- Closes the base of a benchtop machine from below. Needed: 30 a year.
- Datum: middle of the base, x across, y to the rear.
- The skirt above it measures 399.4 x 552.4 mm outside, with 13.5 mm corner radii. The floor may not stand out past it.
- Four posts with M5 threads end on it at x ±188, y ±264.5. A 25 mm rubber foot sits under each. Up to 210 N passes through a corner.
- Six brackets welded into the skirt carry M4 nuts at (±187.2, −54.5), (±187.2, 150.5) and (0, ±263.7). Welding scatters their places by some tenths.
- A 56 mm motor that needs air lies above it, along y, from y 195 to 259.
- It comes off for service, and it must be earthed through its screws.
- Surroundings: dry nitrogen, wiped with alcohol.

The floor only closes the base and passes squeeze between posts and feet, so 1.5 mm 5052 sheet is enough. It stays flat, with no bends: one laser program cuts outline, holes and vents, and powder coat finishes it.

The outline repeats the skirt's, 399.4 x 552.4 mm with 13.5 mm corners, so no edge stands out.

The four post holes are 5.5 mm. The six holes for the bracket nuts are 5 mm, which gives an M4 screw 0.5 mm of play all round for the scatter of the welds. Serrated washers under those screws bite through the coat and earth the plate.

Seven slots of 60 x 4 mm, 10 mm apart, lie under the motor and let air in from the gap that the feet leave. They run along the motor, from y 197 to 257, and end short of the rear screw hole.

CAD program (build123d, mm):

```python
"""Floor plate."""

from build123d import *

DECK_W = 406
DECK_D = 559
DECK_T = 10
DECK_Z = 96
UNDER_Z = DECK_Z - DECK_T
FOOT_H = 12
THIN = 1.5
SKIRT_INSET, SKIRT_R = 3.3, 13.5
SKIRT_X, SKIRT_Z = DECK_W / 2 - SKIRT_INSET, FOOT_H + THIN
CLEAT_BOLT = 11
UPPER_CLEATS, LOWER_CLEATS = ((100, 354, 483), (-60, 60)), ((225, 430), (0,))  # along the skirt's sides and along its ends
POST_INSET = 15
POSTS = [(x, y) for x in (POST_INSET - DECK_W / 2, DECK_W / 2 - POST_INSET) for y in (POST_INSET, DECK_D - POST_INSET)]
VENT = (60, 4)
FLOOR_VENTS = 7
FLOOR_VENT_PITCH = 10
BLOCK_L = 43
MOTOR_L = 63
REAR_Y = 432
CLEAR = {3: 3.4, 4: 4.5, 5: 5.5, 6: 6.6, 8: 9}
WIDE = {3: 4, 4: 5}  # for screws whose places lie across bends and welds
X, Y, Z = Vector(1, 0, 0), Vector(0, 1, 0), Vector(0, 0, 1)
UP = (Align.CENTER, Align.CENTER, Align.MIN)
CUT = Mode.SUBTRACT


def toward(at, way, x_dir=None):
    """A place whose z points along way."""
    return Plane(origin=at, x_dir=x_dir, z_dir=way).location


def cleats(sides, ends, z, way):
    """Places on the skirt's inner face, with x pointing inward."""
    half_w, half_d = SKIRT_X - THIN, DECK_D / 2 - SKIRT_INSET - THIN
    return [toward((k * half_w, y, z), way, X * -k) for k in (-1, 1) for y in sides] + [toward((x, DECK_D / 2 + k * half_d, z), way, Y * -k) for k in (-1, 1) for x in ends]


DECK_CLEATS, FLOOR_CLEATS = cleats(*UPPER_CLEATS, UNDER_Z, -Z), cleats(*LOWER_CLEATS, SKIRT_Z, Z)
DECK_CLEAT_HOLES, FLOOR_CLEAT_HOLES = ([tuple((cleat * Pos(CLEAT_BOLT, 0)).position)[:2] for cleat in row] for row in (DECK_CLEATS, FLOOR_CLEATS))


def slab(w, d, h, at=(0, 0, 0), r=0, mode=Mode.ADD):
    """A rectangle round at, extruded upward."""
    with BuildSketch(Plane(origin=at)) as plan:
        RectangleRounded(w, d, r) if r else Rectangle(w, d)
    extrude(plan.sketch, h, mode=mode)


def drill(places, way, d, deep, mode=CUT):
    with Locations(*[toward(p, way) for p in places]):
        Cylinder(d / 2, deep, align=UP, mode=mode)


with BuildPart() as floor:
    slab(2 * SKIRT_X, DECK_D - 2 * SKIRT_INSET, THIN, r=SKIRT_R)
    drill([(x, y - DECK_D / 2) for x, y in POSTS], Z, CLEAR[5], THIN)
    drill([(x, y - DECK_D / 2) for x, y in FLOOR_CLEAT_HOLES], Z, WIDE[4], THIN)
    with BuildSketch():  # vents under the feed motor
        with Locations((0, REAR_Y + BLOCK_L + MOTOR_L / 2 - DECK_D / 2)), GridLocations(FLOOR_VENT_PITCH, 0, FLOOR_VENTS, 1):
            SlotOverall(*VENT, rotation=90)
    extrude(amount=THIN, mode=CUT)

result = floor.part
```
